Before landing, a drone draws its camera up into the belly on two upright rods, 78 mm apart, and this is one of them. From its lower end, it is bonded into a foot up to 5.5 mm and steadied by a tube in the wing box from 102.5 to 112 mm; between them a nylon runner, 40 mm long, travels 57 mm, and all three will be bored to suit the rod. The whole sensor load, 0.91 kg, can push sideways at 6 g, which is 54 N, and the small lift motor pulls off centre with only 14 N, so the runner must slide easily even when wet; 120 rods a year.

A straight rod held at both ends is simply sawn from bar, 112 mm long. The diameter follows from stiffness. If one rod takes all 54 N in the middle of its 97 mm free length, a 6 mm bar in 7075 sees 62 MPa and bends 0.23 mm. A 4 mm bar would bend five times as far.

Steel would be stiffer still, but at 25 g against 9 g it is weight that a drone doesn't need.

The lift's 14 N leaves little for friction, and an off-centre pull presses the runner's ends against the rod. So the bar is tumbled smooth, hard anodised against wear and corrosion, and given a thin PTFE film to slide on. The lowest 5.5 mm is masked from the film, because glue doesn't hold on PTFE. It has no shoulders, holes or threads: the glued foot holds it, and the tube above only steadies it.

The model, in FreeCAD:

```python
"""Turret rail."""

import FreeCAD as App
import Part
from FreeCAD import Vector

RAIL_D = 6
RAIL_Z = (54.5, 166.5)

rail = Part.makeCylinder(RAIL_D / 2, RAIL_Z[1] - RAIL_Z[0], Vector(0, 0, 0), Vector(0, 0, 1))

result = rail
Part.show(result)
```
